A 30 mm shaft runs across our lift table and carries the feet of both cylinders. It must neither turn nor creep out sideways, yet a mechanic must be able to draw it. Please design the piece that holds it, at one end only; 300 a year.

The shaft ends in a 20 mm tenon that stands 8 mm out of the arm's flat side. An M10 thread in the arm lies 36 mm from the shaft's axis. The arm's edge is 32 mm below that axis, and the thread sits 12 mm lower than the axis. Nothing may stand past the edge. A strip on the frame passes 17 mm from the arm's side.

The cylinders press on the shaft with 96 kN in all. At a friction of 0.1 their bushes try to turn it with 144 N m.

144 N m at a lever of 36 mm puts 4 kN on the bolt. A plate 6 mm thick takes that with 4000 / (10 × 6) = 67 N/mm² of bearing pressure, so S235 is enough.

The plate is drop-shaped: 17 mm radius round the shaft, 16 mm round the bolt, joined by straight flanks. Round the bolt it reaches 12 + 16 = 28 mm below the shaft's axis, inside the arm's edge at 32.

Its 20.2 mm hole slips over the tenon, which stands 2 mm proud for a weld. Shaft and keeper then come out as one piece once a single bolt is removed. An 11 mm hole lets the M10 bolt find its thread. With washer and head the stack is about 15 mm high, which passes the frame's strip with 2 mm to spare.

It is a plain laser blank, tumbled to take off the edges, with no machining.

The part in OpenSCAD (millimetres):

```openscad
// Shaft keeper.

$fn = 192;

KEEPER_T = 6;
KEEPER_TIP = 16;
KEEPER_BOLT = 10;
SHAFT_TENON = 20;
SHAFT_KEEPER_R = 17;
SHAFT_KEEPER_REACH = 36;

radius = SHAFT_KEEPER_R;
reach = SHAFT_KEEPER_REACH;
hole = SHAFT_TENON + 0.2;
eps = 0.01;

module plate() {
    difference() {
        linear_extrude(KEEPER_T)
            hull() {
                circle(radius);
                translate([reach, 0]) circle(KEEPER_TIP);
            }
        translate([0, 0, -eps])
            cylinder(h = KEEPER_T + 2 * eps, d = hole);
        translate([reach, 0, -eps])
            cylinder(h = KEEPER_T + 2 * eps, d = KEEPER_BOLT + 1);
    }
}

plate();
```
